Base block of a hand-pumped 12 ton ram; it holds all the valves. Datum: centre of its underside, ram axis vertical, mm.

- Below: a flat foot, 118 x 110, two M8 bolts at opposite corners: 49 left and 43 forward, 49 right and 43 back.
- Cylinder: M58 x 1.5, its end 23.5 up, on a 1.5 copper ring.
- Reservoir shell: 84 outside, lower edge 39 up, on a gasket squeezed to 2.
- Pump barrel: M22 x 1.5, 62 forward, its end 25.5 up, on a 1.5 copper ring.
- Two pump links, 11 apart, on an 8 mm pin 27 right, 62 forward, 27 up; 6.4 kN upward.
- Release screw: M8, from the left, 16 up, sealed by an O-ring in a 10 mm bore. A 2.5 x 22 spring pin, pressed in from below 55.3 left and 4.6 back, keeps it from being screwed right out.
- Inlet, outlet and release balls 6 mm; spring-loaded overload ball 4 mm, adjusted from the right.
- Pressure 60 MPa. Return flow at most 130 cm3/s at 54 MPa.
- 2,000 a year.

Bosses on three sides and a flange would waste a lot of bar, so the block is sand cast in ductile iron, with a flat underside and 2 degrees of draft. The sockets are then turned and milled.

Every oil way is a straight drilling. Two 4.2 mm galleries run in from the front, 10 mm up: one brings oil from the reservoir to the pump, the other takes it to the cylinder. A ball pressed in by a set screw closes each mouth.

The inlet and outlet balls sit in 6.8 mm wells over 4 mm ports. The seats are reamed, then coined with a ball, because a plain drilled edge would leak.

Returning oil passes a 0.8 mm hole in the cylinder's floor. At 54 MPa it lets through about 115 cm3/s, however far the release screw is opened.

The link lug is cast on, 8 to 9 mm thick at the pin.

CAD program (FreeCAD, mm):

```python
"""Valve base."""

import math
import FreeCAD as App
import Part
from FreeCAD import Vector

FLANGE_HOLE = 9
CYLINDER_D = 58
FINE = 1.5
FLANGE_W = 118
FLANGE_L = 110
FLANGE_T = 7
DRAFT = 2
FLANGE_BOLTS = [(-49, -43), (49, 43)]
BOSS_D, BOSS_H, PUMP_Y, PUMP_W, PUMP_FRONT, LINK_X, LINK_Z, LINK_LUG = 96, 42, -62, 32, -79, 27, 27, 8
RECESS_D = 84.4
RECESS_Z = 37
FLOOR_Z = 22
PUMP_FLOOR_Z = 24
PUMP_THREAD = 22
PUMP_TAPPED = 15.5
GALLERY_X, GALLERY_Z, ANNULUS_R, OUTLET_Y, PORT, WELL, WELL_DEPTH = 4.5, 10, 34.5, -22, 4, 6.8, 6
GALLERY_D = 4.2
PLUG_WELL = 5
PLUG_DEPTH = 10
RELEASE_X = -59
RELEASE_Z = 16
RELEASE_DEPTH = 29
GLAND_D = 10
GLAND_L, GLAND_MOUTH, GLAND_MOUTH_L, RELEASE_TAPPED, RELEASE_PORT_L = 13.5, 12, 5, 22, 38
KEEPER_D = 2.5
KEEPER_L = 22
KEEPER_IN = 3.7
KEEPER_Y = 4.6
ORIFICE = 0.8  # meters the oil on its way back: about 115 cm3/s at 54 MPa
RELIEF_X = 59
RELIEF_Y = -27
RELIEF_DEPTH = 46
RELIEF_WELL = 10.2
RELIEF_SEAT = 2.2
LINK_GAP = 11
PIN_HOLE = 8.3
POINT = math.tan(math.radians(31))  # depth of a 118 degree drill point on unit radius
SIDES = (-1, 1)
SUCTION_Y, RETURN_X = -math.sqrt(ANNULUS_R**2 - GALLERY_X**2), math.sqrt(ANNULUS_R**2 - RELIEF_Y**2)
INLET, OUTLET = Vector(-GALLERY_X, PUMP_Y, PUMP_FLOOR_Z), Vector(GALLERY_X, OUTLET_Y, FLOOR_Z)
RELEASE_MOUTH, RELIEF_MOUTH = Vector(RELEASE_X, 0, RELEASE_Z), Vector(RELIEF_X, RELIEF_Y, GALLERY_Z)
GALLERY_MOUTHS = [Vector(s * GALLERY_X, PUMP_FRONT, GALLERY_Z) for s in SIDES]
SINK, BACK, RIGHT, LEFT = Vector(0, 0, -1), Vector(0, 1, 0), Vector(1, 0, 0), Vector(-1, 0, 0)
SEATS = [  # reamed, then coined with a ball; the narrow coined land is left out
    (INLET, SINK, PORT, PUMP_FLOOR_Z - GALLERY_Z, 0, 0),
    (OUTLET, SINK, PORT, FLOOR_Z - GALLERY_Z, 0, 0),
    (Vector(RELIEF_X - RELIEF_DEPTH, RELIEF_Y, GALLERY_Z), LEFT, RELIEF_SEAT, RELIEF_X - RELIEF_DEPTH - GALLERY_X, 0, 0),
]
RELEASE_WAYS = [  # gland, chamber and seat; the seat is finished like the others
    (RELEASE_MOUTH, RIGHT, GLAND_D, GLAND_L, 0, 0),
    (RELEASE_MOUTH, RIGHT, WELL, RELEASE_DEPTH, 8, RELEASE_TAPPED),
    (RELEASE_MOUTH, RIGHT, PORT, RELEASE_PORT_L, 0, 0),
]
OIL_WAYS = [
    *[(mouth, BACK, PLUG_WELL, PLUG_DEPTH, 6, 8.4) for mouth in GALLERY_MOUTHS],  # plug wells
    (GALLERY_MOUTHS[0], BACK, GALLERY_D, SUCTION_Y - PUMP_FRONT, 0, 0),  # suction gallery
    (GALLERY_MOUTHS[1], BACK, GALLERY_D, OUTLET_Y - PUMP_FRONT, 0, 0),  # delivery gallery
    (RELIEF_MOUTH, LEFT, RELIEF_WELL, RELIEF_DEPTH, 12, 22),  # overload chamber
    *[(mouth, SINK, WELL, WELL_DEPTH, 0, 0) for mouth in (INLET, OUTLET)],  # ball wells
    (Vector(GALLERY_X, PUMP_Y, PUMP_FLOOR_Z), SINK, PORT, PUMP_FLOOR_Z - GALLERY_Z, 0, 0),  # pump to delivery
    (Vector(RELEASE_X + RELEASE_PORT_L - 1, 0, FLOOR_Z), SINK, ORIFICE, FLOOR_Z - RELEASE_Z - 1, 0, 0),  # cylinder to release
    (Vector(-GALLERY_X, SUCTION_Y, RECESS_Z), SINK, PORT, RECESS_Z - GALLERY_Z, 0, 0),  # reservoir to suction
    (Vector(-ANNULUS_R, 0, RECESS_Z), SINK, PORT, RECESS_Z - RELEASE_Z, 0, 0),  # release to reservoir
    (Vector(RETURN_X, RELIEF_Y, RECESS_Z), SINK, PORT, RECESS_Z - GALLERY_Z, 0, 0),  # overload to reservoir
]
KEEPER = Vector(RELEASE_X + KEEPER_IN, KEEPER_Y, 0)
GLAND_CONE = (GLAND_MOUTH - GLAND_D) / 2 / math.tan(math.radians(30))  # lead-in for the O-ring


def turned(profile):
    """Solid of revolution about z from (radius, z) points."""
    points = [Vector(r, 0, z) for r, z in profile]
    face = Part.Face(Part.makePolygon(points + points[:1]))
    return face.revolve(Vector(0, 0, 0), Vector(0, 0, 1), 360)


def drilled(d, depth):
    """What a twist drill removes, along +z."""
    return turned([(0, 0), (d / 2, 0), (d / 2, depth), (0, depth + d / 2 * POINT)])


def aimed(shape, mouth, way):
    """Shape moved to mouth, with its z axis turned to way."""
    shape.Placement = App.Placement(mouth, App.Rotation(Vector(0, 0, 1), way))
    return shape


def drafted(arcs, h):
    """Drafted block; its foot is a run of arcs (x, y, radius, from, to) joined by lines."""
    wires = []
    for z in (0, h):
        inset = z * math.tan(math.radians(DRAFT))
        curves = []
        for x, y, r, start, end in arcs:
            r += -inset if end > start else inset  # hollow arcs grow towards the top
            angles = [math.radians(a) for a in (start, (start + end) / 2, end)]
            curves.append(Part.Arc(*[Vector(x + r * math.cos(a), y + r * math.sin(a), z) for a in angles]))
        edges = []
        for curve, following in zip(curves, curves[1:] + curves[:1]):
            edges.append(curve.toShape())
            if (following.StartPoint - curve.EndPoint).Length > 1e-6:
                edges.append(Part.LineSegment(curve.EndPoint, following.StartPoint).toShape())
        wires.append(Part.Wire(edges))
    return Part.makeLoft(wires, True, True)


def rounded(x1, y1, x2, y2, r):
    """Corner arcs of a rounded rectangle."""
    return [
        (x2 - r, y1 + r, r, -90, 0),
        (x2 - r, y2 - r, r, 0, 90),
        (x1 + r, y2 - r, r, 90, 180),
        (x1 + r, y1 + r, r, 180, 270),
    ]


def side_boss(x, y, z, w, h, r):
    """Drafted block with its long top edges rounded."""
    inset = z * math.tan(math.radians(DRAFT))
    block = Part.makeWedge(
        -w / 2, 0, -h / 2, -h / 2 + inset, -w / 2 + inset,
        w / 2, z, h / 2, h / 2 - inset, w / 2 - inset,
    )
    block = block.rotated(Vector(0, 0, 0), Vector(1, 0, 0), 90).translated(Vector(x, y, 0))
    long_top = [e for e in block.Edges if e.CenterOfMass.z > z - 0.01 and e.BoundBox.YLength < 0.01]
    return block.makeFillet(r, long_top)


def at_boss_wall(edge):
    """Edges where the release and overload bosses meet the round boss."""
    c = edge.CenterOfMass
    return 0.1 < c.z < 30 and abs(c.x) > 20 and math.hypot(c.x, c.y) < BOSS_D / 2 + 1


def base_casting():
    # round boss and pump neck, blended with a 4 mm radius
    side = PUMP_W / 2
    blend_x = side + 4
    blend_y = -math.sqrt((BOSS_D / 2 + 4) ** 2 - blend_x**2)
    blend_a = math.degrees(math.atan2(blend_y, blend_x))
    base = drafted(
        [
            (side - 6, PUMP_FRONT + 6, 6, -90, 0),
            (blend_x, blend_y, 4, 180, 180 + blend_a),
            (0, 0, BOSS_D / 2, blend_a, 180 - blend_a),
            (-blend_x, blend_y, 4, -blend_a, 0),
            (-side + 6, PUMP_FRONT + 6, 6, 180, 270),
        ],
        BOSS_H,
    )

    # release boss, overload boss
    base = base.fuse(side_boss(RELEASE_X + 15, 0, RELEASE_Z + 11, 30, 24, 9))
    base = base.fuse(side_boss(RELIEF_X - 20, RELIEF_Y, GALLERY_Z + 11, 40, 24, 9)).removeSplitter()
    base = base.makeFillet(2, [e for e in base.Edges if at_boss_wall(e)])

    # link lug
    base = base.fuse(side_boss(LINK_X - 9, PUMP_Y, LINK_Z + 10, 40, LINK_LUG + 2.6, 3)).removeSplitter()
    lug_root = []
    for edge in base.Edges:
        c = edge.CenterOfMass
        if side - 2 < c.x < side + 1 and abs(c.y - PUMP_Y) < 6 and 0.1 < c.z < LINK_Z + 11:
            lug_root.append(edge)
    base = base.makeFillet(1.5, lug_root)

    # flange, carried forward under the pump and link
    w, l = FLANGE_W / 2, FLANGE_L / 2
    left, right = -PUMP_W / 2, 2 * LINK_X - PUMP_W / 2
    flange = [
        drafted(rounded(-w, -l, w, l, 10), FLANGE_T),
        drafted(rounded(0, PUMP_FRONT, right, 20 - l, 6), FLANGE_T),
    ]

    # the draft runs round the two inner corners as a cone
    corner_r = FLANGE_T * math.tan(math.radians(DRAFT))
    for x, box_x in ((left, left), (right, right - 1)):
        corner = Part.makeBox(1, 1, FLANGE_T, Vector(box_x, -l, 0))
        flange.append(corner.cut(Part.makeCone(0, corner_r, FLANGE_T, Vector(x, -l, 0))))

    # cove round the foot of the boss
    cove_r, cove_z = BOSS_D / 2 + 2.5, FLANGE_T + 3.2
    foot = Vector(cove_r, 0, cove_z - 3)
    middle = Vector(cove_r - 3 * math.sqrt(0.5), 0, cove_z - 3 * math.sqrt(0.5))
    top = Vector(cove_r - math.sqrt(3**2 - 0.2**2), 0, FLANGE_T + 3)
    profile = Part.Wire([
        Part.makeLine(Vector(0, 0, 0), Vector(cove_r, 0, 0)),
        Part.makeLine(Vector(cove_r, 0, 0), foot),
        Part.Arc(foot, middle, top).toShape(),
        Part.makeLine(top, Vector(0, 0, FLANGE_T + 3)),
        Part.makeLine(Vector(0, 0, FLANGE_T + 3), Vector(0, 0, 0)),
    ])
    cove = Part.Face(profile).revolve(Vector(0, 0, 0), Vector(0, 0, 1), 360)

    for part in flange + [cove]:
        base = base.fuse(part)
    return base.removeSplitter()


# cylinder recess, pump bore and flange bolts
base = base_casting()
base = base.cut(Part.makeCylinder(RECESS_D / 2, BOSS_H - RECESS_Z, Vector(0, 0, RECESS_Z)))
base = base.cut(Part.makeCylinder(CYLINDER_D / 2, BOSS_H - FLOOR_Z, Vector(0, 0, FLOOR_Z)))
base = base.cut(Part.makeCylinder(PUMP_THREAD / 2, PUMP_TAPPED, Vector(0, PUMP_Y, BOSS_H - PUMP_TAPPED)))
base = base.cut(Part.makeCylinder((PUMP_THREAD - FINE) / 2, BOSS_H - PUMP_FLOOR_Z, Vector(0, PUMP_Y, PUMP_FLOOR_Z)))
for x, y in FLANGE_BOLTS:
    base = base.cut(Part.makeCylinder(FLANGE_HOLE / 2, BOSS_H + 1, Vector(x, y, -1)))

for mouth, way, d, depth, thread, tapped in RELEASE_WAYS + OIL_WAYS + SEATS:
    base = base.cut(aimed(drilled(d, depth), mouth, way))
    if thread:
        base = base.cut(Part.makeCylinder(thread / 2, tapped, mouth, way))

gland = turned([(0, 0), (GLAND_MOUTH / 2, 0), (GLAND_MOUTH / 2, GLAND_MOUTH_L), (GLAND_D / 2, GLAND_MOUTH_L + GLAND_CONE), (0, GLAND_MOUTH_L + GLAND_CONE)])
base = base.cut(aimed(gland, RELEASE_MOUTH, RIGHT))
base = base.cut(drilled(KEEPER_D, KEEPER_L + 2).translated(KEEPER))

# link pin
pin = Part.makeCylinder(PIN_HOLE / 2, LINK_GAP + 2, Vector(LINK_X, PUMP_Y - LINK_GAP / 2 - 1, LINK_Z), BACK)
result = base.cut(pin).removeSplitter()
Part.show(result)
```
